Needed: a soft grip surface for the inner half of a prosthetic thumb, 60 a year.

The thumb is a hard, painted plastic piece about 17 mm thick. Its gripping edge is nearly straight and rounded to a radius of about 8 mm. A second grip surface begins 14.5 mm from the middle of this one, toward the tip, and the two must not touch.

Bottles of 50 to 70 mm press on it from the front and from slightly above or below, so it should reach well round the edge. In the worst case the whole squeeze of the hand, 48 N, lands here for half a second; 13 N may rest on it for minutes. It should yield to ribs and seams of up to 1 mm. Dry use, up to 50 °C. A worn one is replaced by the wearer's workshop.

Rubber sheet of 3 mm can yield to a 1 mm rib and still has 2 mm under it. The pad is laser cut flat, wrapped to the edge's 8 mm radius and glued, so replacing it takes a knife and some glue.

Its outline is an oval, 27 mm along the thumb and 20 mm round it, measured in the middle of the sheet. Half the length is 13.5 mm, which leaves 1 mm to the next grip surface. The 20 mm cover about 120° of the edge (20 / 9.5 = 2.1 rad), so a bottle that sits high or low still touches rubber. An oval has no corners that could peel.

Its area is π / 4 × 27 × 20 = 424 mm². A round bottle across the rounded edge touches only a part of that. Where a 50 mm bottle sinks in by 1 mm, the patch is about 2 × √(2 × 11 × 1) = 9.4 mm round the edge and 2 × √(2 × 25 × 1) = 14.1 mm along it, or 104 mm². On that, 48 N are 0.46 MPa on average and about twice as much in the middle, which soft rubber and its glue still bear easily.

The model, in CadQuery:

```python
"""Inner thumb pad."""

import math
import cadquery as cq

PAD_T = 3
THUMB_PADS = {"Inner": (11.5, 0.3, 27, 8, 20, 8), "Outer": (42, 1.7, 32, 7, 23, 22)}  # along the edge, out from it, length, seat radius, width, roll upward


def curve(points, closed=False):
    return cq.Edge.makeSpline(points, periodic=closed, parameters=list(range(len(points) + closed)))


def polar(r, angle):
    return r * math.cos(math.radians(angle)), r * math.sin(math.radians(angle))


name = "Inner"

# Glued down, its ends also follow the thumb's slight curve along its length
length, radius, width = THUMB_PADS[name][2:5]
oval = [(length / 2 * c, 90 + math.degrees(width / 2 * s / (radius + PAD_T / 2))) for c, s in (polar(1, 15 * k) for k in range(24))]
rims = [curve([cq.Vector(x, *polar(r, angle)) for x, angle in oval], closed=True) for r in (radius - 1, radius + PAD_T + 1)]
tube = (
    cq.Workplane(cq.Plane(origin=(-length / 2 - 3, 0, 0), xDir=(0, 0, -1), normal=(1, 0, 0)))
    .circle(radius + PAD_T)
    .circle(radius)
    .extrude(length + 6)
)
pad = min(tube.val().split(cq.Face.makeRuledSurface(*rims)).Solids(), key=lambda s: s.Volume())

result = cq.Workplane(obj=pad)
```
